In the chin of a talking toy a 4 g speaker, 23 mm across, lies face down in a ring and needs to be held there without rattling. Its metal back is flat between 6 and 9.3 mm from the centre, and a 12 mm magnet stands 2 mm proud of it. Two solder tags sit 9 mm from the centre, 15° either side of a line square to the one through the fixing posts. These two posts, 4.4 mm across, stand opposite each other 14.3 mm from the centre, level with the flat back, and are bored for 2 mm tapping screws 6 mm long. Yearly need: 100,000.

A flat bar across both posts is the simplest way to hold the speaker down. But the posts end level with the speaker's back, so a bar that is flat all along only touches it, and a speaker 0.1 mm thinner than nominal is loose and rattles. So a ring of soft foam, 1 mm thick, 16.6 mm across and with a 12.4 mm hole, is stuck to the speaker's back round the magnet, and the bar's ends stand 0.5 mm proud of its middle to leave room for it. The bar then squeezes the foam by 0.5 mm, and still by 0.3 mm if the speaker is 0.2 mm thin. The model below is of the bar alone, without the foam ring. Lower posts without foam would not do: tight screws hold the bar's ends flat on them, only 2.8 mm from the edge of the flat back, and a bend of 0.3 mm in that length strains the bar by 8%, far past the yield of ABS. I mould the bar in ABS, 1.4 mm thick in the middle and 2.4 mm at the ends. That leaves 3.6 mm of each 6 mm screw in its post, which is enough, as the foam pushes with only a few newtons.

The middle widens to a disc of 16.6 mm with a 12.4 mm hole. The magnet passes through the hole with 0.2 mm a side, and the ring round it presses, through the foam, on the flat metal back. The disc stops at a radius of 8.3 mm, which leaves 0.7 mm to the middle of the solder tags.

The ends are 5.4 mm wide with 2.2 mm clearance holes, so they cover the posts. They stand proud on both faces, though only the lower one needs it: the piece is the same turned half round or upside down, so it cannot be fitted wrongly.

The model, in build123d:

```python
"""Speaker clamp."""

from build123d import *

CLEAR = 2.2
BOSS = 4.4
SEAT = 1.4
FOOT = 0.5  # the ends stand so far proud of the middle, on both faces
SPEAKER_MAGNET = 12
CLAMP_SPAN = 14.3
SPEAKER_TAGS = 9
SUB = Mode.SUBTRACT

with BuildPart() as clamp:
    with BuildSketch():
        Circle(SPEAKER_TAGS - 0.7)
        SlotCenterToCenter(2 * CLAMP_SPAN, BOSS + 1)
        Circle(SPEAKER_MAGNET / 2 + 0.2, mode=SUB)
        with Locations((-CLAMP_SPAN, 0), (CLAMP_SPAN, 0)):
            Circle(CLEAR / 2, mode=SUB)
    extrude(amount=SEAT + 2 * FOOT)
    with Locations((0, 0, 0), (0, 0, SEAT + 2 * FOOT)):
        Box(2 * CLAMP_SPAN - BOSS - 1, 2 * SPEAKER_TAGS, 2 * FOOT, mode=SUB)  # room for the foam, squeezed from 1 mm to 0.5

result = clamp.part
```
